- Lifts one corner of a 323 g toy drone; turns anticlockwise seen from above.
- Thrust: 0.8 N in a hover at about 4,800 rpm, 1.3 N at about 6,050 rpm.
- Datum: the shoulder of the drive gear on which it sits, z up the rotor axis.
- Drive: a 6 mm round with flats 4.8 mm apart, 3 mm high.
- Shaft: 2.99 mm, up to z 10.5, with a 1.5 mm cross hole at z 6.8, square to the gear's flats.
- Pod cover: top at z 1.5, with a 10 mm hole for whatever reaches the gear.
- A decorative spinner, 12 mm across, pushes on from above by a bore 4.7 mm wide and 5 mm deep.
- Nothing beyond 98 mm from the axis.
- The owner replaces it with a screwdriver. It will hit walls, water and fingers.
- 100,000 a year.

It must survive being hit and be cheap to replace, so it is one PP moulding: PP bends where a stiffer plastic would snap.

Three blades reach 77.5 mm. Their angle falls from about 30° at 14 mm radius to 17° at 57 mm, as the speed through the air rises. Thickness falls from 1.5 mm at the root to 0.7 mm at the tip, and the leading edge, which meets whatever the propeller hits, stays 0.6 mm thick, so it isn't sharp. The trailing edge is bevelled underneath to 0.3 mm. At full thrust each blade's root bends with about 17 N mm, under 10 MPa. A small rib below each root stiffens it where it meets the hub.

A stem about 8.5 mm across passes through the cover's hole and holds the blades well above the cover. Its socket fits the gear's flats, so torque doesn't go through the screw. One 1.4 mm screw crosses stem and shaft at z 6.8, below the hub's edge where a screwdriver reaches it. On top, a ribbed 4.8 mm peg grips the spinner. The hub is cored out underneath to save weight.

The model, in FreeCAD:

```python
"""Anticlockwise propeller. The gear's shoulder, z 0 in the brief, lies at z 9.5 here."""

import math
import FreeCAD as App
import Part
from FreeCAD import Vector

DRAFT = 0.7
PILOT = {1.4: 1.1, 1.7: 1.35, 2: 1.6}
SHAFT_D = 3
SHAFT_TOP = 20
DOG_D, DOG_FLATS, DOG_Z, DOG_TOP = 6, 4.8, 9.5, 12.5
STEM_D, CROSS_SCREW_Z, CROSS_SCREW_SEAT, CROSS_SCREW_HOLE = 8.6, 16.3, 3.7, 1.5
PROP_HUB_D, PROP_HUB_Z, PROP_HUB_TOP, PEG_TOP, SPINNER_PEG = 13.5, 18.7, 26, 30.5, 4.8
BLADE = [(5.4, 2.9, -3.2, 25.1, 19.8, 1.5), (14, 5.2, -7, 25.5, 18.4, 1.35), (24, 6.8, -9.6, 25.6, 17.8, 1.2), (35, 7.6, -10.6, 25.6, 18.3, 1.1),
         (46, 7.6, -9.7, 25.5, 19.5, 1), (57, 6.8, -7.8, 25.1, 20.7, 0.9), (66, 5.7, -5.8, 24.7, 21.9, 0.8), (73, 4, -4, 24.2, 22.5, 0.75), (77.5, -0.2, -2.8, 23.4, 22.8, 0.7)]
BLADE_EDGE, BLADE_HEEL = 0.6, 0.4  # thickness of the edges, and the bevel under the trailing one
GUSSET_T, GUSSET_END, GUSSET_TOP = 1.1, 13, 22.8  # the rib under each blade's root

ORIGIN, X_AXIS, Z_AXIS = Vector(0, 0, 0), Vector(1, 0, 0), Vector(0, 0, 1)


def cone(d, z0, z1, at=(0, 0), draft=DRAFT):
    """A round solid, d across at z0, that narrows toward z1 by its draft."""
    length = abs(z1 - z0)
    top_radius = d / 2 - length * math.tan(math.radians(draft))
    return Part.makeCone(d / 2, top_radius, length, Vector(at[0], at[1], z0), Vector(0, 0, math.copysign(1, z1 - z0)))


def wedge(x0, x1, y0, y1, z0, z1, draft=DRAFT):
    """A block of that plan at z0, which narrows toward z1 by its draft."""
    lean = abs(z1 - z0) * math.tan(math.radians(draft))
    outlines = []
    for k, z in ((0, z0), (lean, z1)):
        corners = [Vector(x0 + k, y0 + k, z), Vector(x1 - k, y0 + k, z), Vector(x1 - k, y1 - k, z), Vector(x0 + k, y1 - k, z)]
        outlines.append(Part.makePolygon(corners + corners[:1]))
    return Part.makeLoft(outlines, True, True)


def flatted(d, flats, z0, z1, draft=DRAFT):
    """A round section between two flats that face +x and -x."""
    return cone(d, z0, z1, draft=draft).common(wedge(-flats / 2, flats / 2, -d, d, z0, z1, draft))


def spline(points, parameters):
    curve = Part.BSplineCurve()
    curve.interpolate(Points=points, Parameters=parameters)
    return curve.toShape()


def line(start, end):
    return Part.LineSegment(start, end).toShape()


def camber(row, share):
    """A point of a blade's middle surface, from the trailing edge (0) to the leading edge (1)."""
    r, lead, trail, high, low, _ = row
    return Vector(r, trail + (lead - trail) * share, low + (high - low) * share + 0.16 * (lead - trail) * share * (1 - share))


def blade():
    sections, shares = [], [0.0, 0.2, 0.45, 0.7, 0.88, 1.0]
    for row in BLADE:
        steep = math.hypot(1, (row[3] - row[4]) / (row[1] - row[2]))

        def half(s):
            swell = math.sin(math.pi * s ** 1.4) ** 0.8 if 0 < s < 1 else 0
            return Vector(0, 0, steep * (BLADE_EDGE + (row[5] - BLADE_EDGE) * swell) / 2)

        back = [camber(row, s) + half(s) for s in shares]
        face = [camber(row, s) - half(s) for s in shares]
        tail = camber(row, 0)
        face[0] = camber(row, min(BLADE_HEEL / (row[1] - row[2]), 0.07)) - half(0)
        sections.append(Part.Wire([
            spline(back, shares),
            line(back[-1], face[-1]),
            spline(face, shares),
            line(face[0], tail),
            line(tail, back[0]),
        ]))
    return Part.makeLoft(sections, True, False, False, 8)


def blade_gusset():
    foot = PROP_HUB_D / 2 - 0.3
    profile = [(foot, PROP_HUB_Z + 0.2), (GUSSET_END, GUSSET_TOP - 0.3), (GUSSET_END, GUSSET_TOP), (foot, GUSSET_TOP)]
    points = [Vector(x, 5, z) for x, z in profile]
    side = Part.Face(Part.makePolygon(points + points[:1])).extrude(Vector(0, -10, 0))
    return side.common(wedge(0, 20, -GUSSET_T / 2, GUSSET_T / 2, GUSSET_TOP, PROP_HUB_Z, 2))


prop = cone(PROP_HUB_D + 0.1, PROP_HUB_Z, PROP_HUB_TOP)
one_blade = blade().fuse(blade_gusset())
prop = prop.multiFuse([one_blade.rotated(ORIGIN, Z_AXIS, k * 120) for k in range(3)]).removeSplitter()
prop = prop.cut(cone(PROP_HUB_D - 2, PROP_HUB_Z, PROP_HUB_TOP - 1.3, draft=1))
prop = prop.fuse(cone(STEM_D + 0.3, PROP_HUB_TOP - 1, DOG_Z))

# ribbed peg for the spinner, bore, socket for the gear's flats
peg = cone(SPINNER_PEG - 0.3, PROP_HUB_TOP, PEG_TOP)
rib = cone(1, PROP_HUB_TOP, PEG_TOP, (-(SPINNER_PEG / 2 - 0.5), 0))
peg = peg.multiFuse([rib.rotated(ORIGIN, Z_AXIS, k * 60) for k in range(6)]).removeSplitter()
prop = prop.fuse(peg).removeSplitter()
prop = prop.cut(cone(SHAFT_D + 0.01, SHAFT_TOP + 0.5, DOG_Z, draft=-0.6))
prop = prop.cut(cone(2, PEG_TOP, SHAFT_TOP + 2, draft=1))
prop = prop.cut(flatted(DOG_D + 0.15, DOG_FLATS + 0.15, DOG_Z, DOG_TOP + 0.2))

cross = Vector(0, 0, CROSS_SCREW_Z)
prop = prop.cut(Part.makeCylinder(3 / 2, STEM_D - CROSS_SCREW_SEAT, cross + Vector(CROSS_SCREW_SEAT, 0, 0), X_AXIS))
prop = prop.cut(Part.makeCylinder(CROSS_SCREW_HOLE / 2, STEM_D, cross, X_AXIS))
prop = prop.cut(Part.makeCylinder(PILOT[1.4] / 2, STEM_D, cross, Vector(-1, 0, 0)))

result = prop
Part.show(result)
```
